In the foot of a robot's camera fork, a small stepper drives the tilt axis above through a toothed belt, and must be movable to tension it. Measure from the fork floor's top and the fork's upright axis. The motor is 35 mm square and lies sideways, its shaft 19 mm up; it hangs on a slide plate that bears against this bracket's outer face, 44 mm out. The slide moves 4.5 mm up and 1 mm down, and is clamped by two M3 screws from outside, 25.5 mm either side of the shaft and 13 mm above it. The floor has M3 threads 30 mm out and 25.5 mm to either side. The belt pulls up with as much as 45 N, 54.5 mm out. There is 54 mm of height, under cover. 60 a year.

The motor has to pass through the bracket and move in it, so I shape the bracket as a bridge: two legs 14 mm wide, joined above the motor by a bar 8.5 mm high. The opening is 36 mm wide, which guides the motor with 0.5 mm on each side, and 41.5 mm high, so the raised motor still clears the bar by 0.5 mm.

It is laser-cut from 2 mm aluminium, with two feet folded inward, one on each side of the motor, 21 mm long. Overall it measures 64 mm across and 50 mm high. Self-clinching M3 nuts on the inner side take the slide's screws, since no spanner gets in behind.

The belt's pull bends the feet at their screws: 45 N × 24.5 mm = 1.1 N m. Across both feet, less the 3.4 mm holes, that gives 78 MPa, well under half the sheet's yield.

CAD program (build123d, mm):

```python
"""Motor bracket. A bridge over the tilt motor, which guides it up and down and takes its slide's screws"""

import math
from build123d import *

X, Y, Z = Vector(1, 0, 0), Vector(0, 1, 0), Vector(0, 0, 1)
CUT = Mode.SUBTRACT
SIDES = (1, -1)
CLEAR = {2: 2.4, 3: 3.4, 4: 4.5, 5: 5.5, 6: 6.6, 8: 9, 10: 11}  # ISO 273 clearance holes
CLINCH = {3: (4.2, 6.3, 1.5), 4: (5.4, 7.9, 2), 5: (6.4, 8.7, 2), 6: (8.7, 11, 4)}  # self-clinching nuts: hole, body, height
SEAM = 0.2  # each edge of a welded seam stands back this far
SKIN = 2
SPINDLE_Z = 1416
FORK_PLATE_T = 4
TILT_MOTOR_Z = 1439
TILT_MOTOR_X = 44
BRACKET_SCREWS, BRACKET_W, BRACKET_H = [(30, s * 25.5) for s in SIDES], 64, 50
TILT_CLAMPS = [(s * 25.5, 13) for s in SIDES]
TILT_LIFT = 4.5
NEMA14 = (35, 36, 26)


def at(point, z=Z, x=None):
    """A place whose z axis points the given way."""
    z = Vector(z).normalized()
    return Location(Plane(Vector(point), x_dir=Vector(x) if x is not None else (X if abs(z.X) < 0.99 else Y) - z * z.dot(X if abs(z.X) < 0.99 else Y), z_dir=z))


def level(points, z):
    return [(x, y, z) for x, y in points]


def across(points):
    """The same points on the other side of the centre plane."""
    return [(-p[0], *tuple(p)[1:]) for p in map(tuple, points)]


def boss(diameter, points, way, length, mode=Mode.ADD):
    """Round bosses that start at the points and run the given way."""
    with Locations(*[at(p, way) for p in points]):
        Cylinder(diameter / 2, length, align=(Align.CENTER, Align.CENTER, Align.MIN), mode=mode)


def drill(diameter, points, way, depth):
    boss(diameter, points, way, depth, CUT)


def sides(points):
    return list(zip(points, points[1:] + points[:1]))


def flat(points):
    return Face(Wire.make_polygon([Vector(p) for p in points]))


def facing(facet):
    return sum((Vector(a).cross(Vector(b)) for a, b in sides(facet)), Vector()).normalized()


def common(facet, other):
    """The stretches of edge that two facets share: start, end, and whether both run the same way."""
    for a, b in sides(facet):
        way = (b - a).normalized()
        for c, d in sides(other):
            low, high = sorted((p - a).dot(way) for p in (c, d))
            low, high = max(low, 0), min(high, (b - a).length)
            if high - low > 1 and all((p - a).cross(way).length < 0.01 for p in (c, d)):
                yield a + way * low, a + way * high, (d - c).dot(way) > 0


def fold(facets, thickness, out, meets=(), hung={}):
    """A folded sheet from the facets of its outer skin; out is the way that the first one faces.

    Each further facet is a flange on the first earlier facet that it borders (or the one in hung), bent at a radius of one thickness.
    Other shared edges, and edges shared with the facets in meets, are open corner seams for the welder.
    """
    t, count = thickness, len(facets)
    facets = [[Vector(p) for p in f] for f in [*facets, *meets]]
    if facing(facets[0]).dot(Vector(out)) < 0:
        facets[0].reverse()
    bends, trims = [], [[] for _ in facets]
    for j in range(1, len(facets)):
        edges = [(i, *edge) for i in sorted(range(min(j, count)), key=lambda i: i != hung.get(j)) for edge in common(facets[i], facets[j])]
        if edges and edges[0][3]:
            facets[j].reverse()
        for k, (i, a, b, _) in enumerate(edges):
            way, normal, beyond = (b - a).normalized(), facing(facets[i]), facing(facets[j])
            half, convex = math.tan(math.radians(normal.get_angle(beyond)) / 2), beyond.dot(normal.cross(way)) < 0
            bent = j < count and (k == 0 or any((p - a).cross(way).length + (q - a).cross(way).length < 0.02 for _, _, p, q, _, _ in bends))
            back = (t + t * convex) * half if bent else t * half * convex + (SEAM if j < count else 0.02)
            trims[i].append((a, b, back, bent))
            trims[j].append((b, a, back, bent))
            if bent:
                bends.append((i, j, a, b, back, convex))
    faces = []
    for facet, edges in zip(facets[:count], trims):
        face, normal = flat(facet), facing(facet)
        for a, b, back, bent in edges:
            way = (b - a).normalized()
            inward, ends = normal.cross(way), []
            for end, on in ((a, -way), (b, way)):
                runs_on = flat(facet).is_inside(end + on * t + inward * 0.01, 1e-4)
                ends.append(end + on * (t * bent if runs_on else 2 * back + t))
                if runs_on and bent:  # bend relief
                    face -= flat([end - inward, end + on * t - inward, end + on * t + inward * (back + t), end + inward * (back + t)])
            face -= flat([ends[0] - inward * 0.01, ends[1] - inward * 0.01, ends[1] + inward * back, ends[0] + inward * back])
        faces.append(max(face.faces(), key=lambda f: f.area))
    solids = [Solid.extrude(face, facing(facet) * -t) for face, facet in zip(faces, facets)]
    for i, j, a, b, back, convex in bends:
        way, normal, beyond = (b - a).normalized(), facing(facets[i]), facing(facets[j])
        start, low, high = a + normal.cross(way) * back, 0, (b - a).length
        cornered = [sum(min((end - p).length, (end - q).length) < 0.01 for _, _, p, q, _, _ in bends) > 1 for end in (a, b)]
        for face, point in ((faces[i], start), (faces[j], a - beyond.cross(way) * back)):
            spans = [sorted((Vector(v) - point).dot(way) for v in e.vertices()) for e in face.edges() if all((Vector(v) - point).cross(way).length < 1e-3 for v in e.vertices())]
            span = max(spans, key=lambda s: min(s[1], high) - max(s[0], low))
            low, high = max(low, span[0]), min(high, span[1])
        low, high = low + cornered[0] * t / 2, high - cornered[1] * t / 2
        section = flat([start + way * s - normal * depth for s, depth in ((low, 0), (high, 0), (high, t), (low, t))])
        solids.append(Solid.revolve(section, normal.get_angle(beyond), Axis(start + normal * (-2 * t if convex else t), normal.cross(beyond))))
    return solids[0].fuse(*solids[1:], tol=1e-4).solid()


axis, outer, inner = TILT_MOTOR_Z - SPINDLE_Z - FORK_PLATE_T, BRACKET_W / 2, NEMA14[0] / 2 + 0.5
half = [(inner, axis + inner + TILT_LIFT), (inner, 0), (outer, 0), (outer, BRACKET_H)]
feet = [[(x, s * y, 0) for x, y in ((TILT_MOTOR_X, inner), (TILT_MOTOR_X, outer), (23, outer), (23, inner))] for s in SIDES]
with BuildPart() as part:
    add(fold([[(TILT_MOTOR_X, y, z) for y, z in half + across(half)[::-1]], *feet], SKIN, X))
    drill(CLINCH[3][0], [(TILT_MOTOR_X, y, axis + z) for y, z in TILT_CLAMPS], -X, SKIN)
    drill(CLEAR[3], level(BRACKET_SCREWS, 0), Z, SKIN)

result = part.part
```
